Crates in the sunken front bay of a carrier's bed must not slide off sideways, so a rail stands along each edge, on top of a 40 x 40 x 2 mm frame tube. It starts 415 mm from the near end of the 1,800 mm frame and ends flush with the far end, with a 3 mm welded cap on each end. From 955 mm on, a removable cover lies inside it, its side 31.5 mm in from the frame's outer face and its top 50 mm above the frame tube. At 1,050 mm from the near end, a clip with an M6 screw bridges rail and cover. The frame edge carries 2,450 N over an 830 mm span, and a load sliding on a 10 degree slope pushes with 850 N. Outdoors; 300 a year.

The clip lies flat only if rail and cover are level, so the rail is 50 mm high. A width of 30 mm leaves 1.5 mm to the cover's side.

Sawn S235 tube of 30 x 50 x 1.5 does more than fence the load. Its second moment is about 75,000 mm⁴, against 69,000 for the frame tube below. Even without counting the weld between them, the edge's sag drops from about 1.3 to 0.6 mm. The sideways push is spread along the welded foot and hardly matters.

The length is 1,379 mm, which leaves room for the two caps. A 1.5 mm wall is too thin to tap for M6, so the top face has a 9 mm hole for a rivet nut, 57.5 mm from mid-length toward the near end.

The part in build123d (millimetres):

```python
"""Side rail. Its origin is the middle of the tube; x runs toward the frame's far end and z points up."""

from build123d import *

DECK_L = 1800
CAP_T = 3
RAIL_W, RAIL_H, RAIL_WALL, RAIL_START = 30, 50, 1.5, 415
RAIL_L = DECK_L - RAIL_START - 2 * CAP_T
RAIL_MID = (DECK_L + RAIL_START) / 2
CLIP_Y = 1050
RIVET_NUT = (9, 12)  # M6, wherever a screw goes into a tube


def tube_section(w, h, wall):
    """Hollow section across X with the corner radii of EN 10219."""
    with BuildSketch(Plane.YZ) as section:
        RectangleRounded(w, h, 2 * wall)
        RectangleRounded(w - 2 * wall, h - 2 * wall, wall, mode=Mode.SUBTRACT)
    return section.sketch


with BuildPart() as rail:
    extrude(tube_section(RAIL_W, RAIL_H, RAIL_WALL), amount=RAIL_L / 2, both=True)
    with Locations((CLIP_Y - RAIL_MID, 0, RAIL_H / 2)):
        Hole(RIVET_NUT[0] / 2, 2 * RAIL_WALL)

result = rail.part
```
